Two rear wheels hold up the back of a small robot, each in a fork of its own; we need two forks a year. The datum is the underside of the frame rail, 25.4 mm ahead of the rail's rear end.

The rail is 25.4 mm wide, with a slot along its middle that takes 1/4-20 screws from below. The wheel's axle lies across the rail, 45.1 mm below the datum. The wheel is 50.8 mm across and 36 mm wide, and needs a spacer of a few millimetres on either side. An M5 × 60 bolt is the axle; two 1 mm washers and a 6.2 mm lock nut go on it outside the fork, and it clamps the spacers between the fork's sides.

Each wheel carries 57 N. Its rollers let it move sideways, so side forces are small. The fork doesn't swivel.

A deep U of sheet is enough for 57 N, and it is laser-cut and bent in two strokes. The sides are 51.6 mm deep on a 49 mm wide back, so the second bend needs a gooseneck punch.

The 49 mm width leaves 46 mm inside, 5 mm beside the wheel on each side. With washers and nut the bolt grips 57.2 mm of its 60.

The material is 5052-H32, 1.5 mm thick. The sides push up outside the 25.4 mm rail, about 11 mm from its edge: 28.5 N × 11 mm over 19 mm³ gives 16 MPa.

The fork is 50.8 mm long, with two 6.7 mm holes 25.4 mm apart on the slot's line. The back is 18 mm above the wheel, which leaves room for screw heads and washers. The sides end 6.5 mm below the axle, 19 mm above the floor.

The model, in build123d:

```python
"""Omni fork."""

from build123d import *

RAIL = 25.4
HALF = RAIL / 2
BOLT_HOLE = 6.7
WHEEL_D = 152.4
AXLE_Z = WHEEL_D / 2
FRAME_OVER_AXLE = 7
FRAME_Z = AXLE_Z + FRAME_OVER_AXLE
FRAME_BOTTOM = FRAME_Z - HALF
SHEET_CORNER = 2  # the free corners of the fork's sides
OMNI_D = 50.8
FORK_L, FORK_W, FORK_T, FORK_BEND = 50.8, 49, 1.5, 1.5
FORK_DROP = FRAME_BOTTOM - OMNI_D / 2
FORK_H = FORK_DROP + 6.5
FORK_AXLE_HOLE = 5.3
FORK_BOLTS_X = (-HALF, HALF)
Y = Vector(0, 1, 0)


def channel(width, height, thickness, radius):
    """The section of a bent U across y, with its back on z = 0 and its legs hanging down."""
    with BuildSketch(Plane.YZ) as section:
        with Locations((0, -height)):
            RectangleRounded(width, 2 * height, radius + thickness)
            RectangleRounded(width - 2 * thickness, 2 * (height - thickness), radius, mode=Mode.SUBTRACT)
            Rectangle(width, height, align=(Align.CENTER, Align.MAX), mode=Mode.SUBTRACT)
    return section.sketch


section = channel(FORK_W, FORK_H, FORK_T, FORK_BEND)
with BuildPart() as fork:
    extrude(section, amount=FORK_L / 2, both=True)
    fillet(fork.edges().group_by(Axis.Z)[0].filter_by(Axis.Y), SHEET_CORNER)
    with Locations(*[(x, 0) for x in FORK_BOLTS_X]):
        Hole(BOLT_HOLE / 2, 2 * FORK_T)
    with Locations(Plane((0, 0, -FORK_DROP), z_dir=Y)):
        Hole(FORK_AXLE_HOLE / 2)

result = fork.part
```
